Please design the deck of a small solar toy rover; we need 50,000 a year. Datum: the deck's top face, on the centre line over the front axle; x sideways, y rearward.

- Axle carriers, from below: tabs 8 mm along y, 3 mm thick and 3 mm high, at x ±22, y 0 and 60.
- Neck posts, from above: equal tabs at x ±10, y -17.
- Wing, from above: tabs 10 mm along x, 3 mm thick, at x ±16, y 32. Its foot is 55 mm wide.
- Motor: a can of 24.4 mm diameter, 12.3 mm long along x, centred at x 0, y 9.61, its axis 4.23 mm above the datum. It must lie here without fastening. An error of 0.1 mm in its height is acceptable.
- Gear: 28.4 mm diameter, 2 mm thick, at x 15, y 0, its axis 9 mm below the datum, floating 0.4 mm each way.

The wheels' rims start at x ±32 and float equally. Keep y between -33 and 78. A child's thumb may press with 100 N near y 25. Everything is pushed together by hand.

The deck is mostly a pattern of slots that must match one another, so I laser-cut it from 3 mm plywood in one pass. The tabs are 3 mm high and so end flush with the deck's far face.

Slots are 0.1 mm shorter than their tabs and 2.96 mm wide, so they pinch without glue. At 55 mm wide, the deck carries the wing's whole foot and stays 4.1 mm clear of the rims when the axle floats. It is 104 mm long with 4 mm corner radii.

The motor rests on the two upper edges of a window. At the top face the can's chord is 2√(12.2² - 4.23²) = 22.89 mm, which is the window's length. Its width is 12.5 mm, so the can drops in with 0.2 mm of end play. The window's length sets the gear mesh and must be held within 0.05 mm, with a check on each batch.

The gear's slot is 4 x 29 mm. With the axle fully to one side, 0.6 mm remains beside the disc.

The model, in FreeCAD:

```python
"""Base. Its underside lies on z = 0, so the brief's datum, the top face, is at z = 3. AXLE_Z, BASE_TOP, MOTOR_Z and can_chord's z are heights above the ground."""

import math
import FreeCAD as App
import Part
from FreeCAD import Vector

PLY = 3  # the slots follow the thickness that the batch measures
TAB = 8
WIDE_TAB = 10
GRIP = 0.1  # a slot is so much shorter than its tab
SLOT_W = PLY - 0.04  # pinches the tab's faces
WHEEL_R = 18.5
WHEELBASE = 60
AXLE_Z = WHEEL_R
BASE_W, BASE_L, BASE_R = 55, 104, 4
BASE_FRONT = -28
BASE_TOP = 27.5
RAIL_X = 22
MODULE = 0.5
PINION_TEETH, GEAR_TEETH = 10, 55
MESH_PLAY = 0.1  # added to the centre distance
MESH_ANGLE = 54  # from the axle up and back to the motor
CENTRES = MODULE * (PINION_TEETH + GEAR_TEETH) / 2 + MESH_PLAY
GEAR_X, GEAR_W = 15, 2
GEAR_SLOT_W, GEAR_SLOT_L = GEAR_W + 2, 29
MOTOR_D = 24.4
MOTOR_L = 12.3
MOTOR_END_PLAY = 0.2  # the RF-300 can drops into the base's window by its own weight
MOTOR_Y = CENTRES * math.cos(math.radians(MESH_ANGLE))
MOTOR_Z = AXLE_Z + CENTRES * math.sin(math.radians(MESH_ANGLE))
POST_X = 10
POST_Y = -17
WING_Y = 32
WING_TAB_X = 16


def can_chord(z):
    """Length of the RF-300 can's section at height z."""
    return 2 * math.sqrt((MOTOR_D / 2) ** 2 - (z - MOTOR_Z) ** 2)


def slot(x, y, width, length):
    """Cutter for a rectangular slot centred on x, y."""
    return Part.makeBox(width, length, PLY + 2, Vector(x - width / 2, y - length / 2, -1))


MOTOR_SEAT_L = can_chord(BASE_TOP)  # the can lies on the two upper edges of the base's window, as in a vee

base = Part.makeBox(BASE_W, BASE_L, PLY, Vector(-BASE_W / 2, BASE_FRONT, 0))
corners = [e for e in base.Edges if e.BoundBox.ZLength > PLY / 2]
base = base.makeFillet(BASE_R, corners)

slots = []
for x in (-RAIL_X, RAIL_X):
    for y in (0, WHEELBASE):
        slots.append(slot(x, y, SLOT_W, TAB - GRIP))
for x in (-POST_X, POST_X):
    slots.append(slot(x, POST_Y, SLOT_W, TAB - GRIP))
for x in (-WING_TAB_X, WING_TAB_X):
    slots.append(slot(x, WING_Y, WIDE_TAB - GRIP, SLOT_W))
slots.append(slot(0, MOTOR_Y, MOTOR_L + MOTOR_END_PLAY, MOTOR_SEAT_L))
slots.append(slot(GEAR_X, 0, GEAR_SLOT_W, GEAR_SLOT_L))

result = base.cut(Part.makeCompound(slots))
Part.show(result)
```
